On the tail of a field drone sit a push switch that arms the motors and a socket that feeds the spraying unit. One removable piece carries both.

Requirements, in mm from the middle of the seat:

- The switch stands at x 20 and the socket at x -20. Both have an M12 neck with a flat 5.25 from its axis, a 17 mm head outside and a thin nut inside.
- Neither may turn when pushed, plugged or tightened.
- Three M3 threads in the seat, at x 0 and ±39, hold the piece from outside.
- A foam gasket, 1 thick when free, is squeezed to 0.7 under it. Round each nut the seat has a 23 mm pocket.
- The flank is curved. The seat on it gives a flat face, a slot of 92 x 32 with round ends.
- Spray, rain and gloved hands.

50 are made a year.

I want both units and their nuts to come away together, so that a crew can change either with the nuts in the open. A flat plate does that.

It is 2 mm 6061-T6, cut on the laser and anodised against spray. The outline is a slot, 92 x 32 with round ends. It reaches 7 mm past the outer screws and leaves a 4.5 mm band of gasket beside each 23 mm pocket.

The two large holes follow the necks: 12.3 across, with a flat 5.4 from the centre. The flat takes the twist, so a nut can be tightened without holding the head. The screw holes are 3.4. The middle screw sits between the two heads and halves the free span to 39 mm, which keeps the foam pressed where the plate would otherwise bow.

The part in build123d (millimetres):

```python
"""Panel plate. Three screws free it from outside; it comes away with switch, socket and their nuts, on the slack of their leads.
The origin is the middle of its inner face, 0.7 outside the seat; z points outward."""

from build123d import *

M3_CLEAR = 3.4
PANEL_X = 20
PANEL_SIZE, PANEL_T, PANEL_SCREWS = (92, 32), 2, [(-39, 0), (0, 0), (39, 0)]
PANEL_THREAD = 12
PANEL_FLAT = 5.25
PANEL_SPOTS = [(PANEL_X, 0), (-PANEL_X, 0)]  # switch, socket


def flatted(play=0.0):
    """The section of the switch's and the socket's neck, or of its hole: the flat keeps it from turning."""
    with BuildSketch() as section:
        Circle(PANEL_THREAD / 2 + play)
        with Locations((0, PANEL_FLAT + play)):
            Rectangle(PANEL_THREAD, PANEL_THREAD, align=(Align.CENTER, Align.MIN), mode=Mode.SUBTRACT)
    return section.sketch


with BuildPart() as part:
    with BuildSketch():
        SlotOverall(*PANEL_SIZE)
        with Locations(*PANEL_SPOTS):
            add(flatted(0.15), mode=Mode.SUBTRACT)
        with Locations(*PANEL_SCREWS):
            Circle(M3_CLEAR / 2, mode=Mode.SUBTRACT)
    extrude(amount=PANEL_T)

result = part.part
```
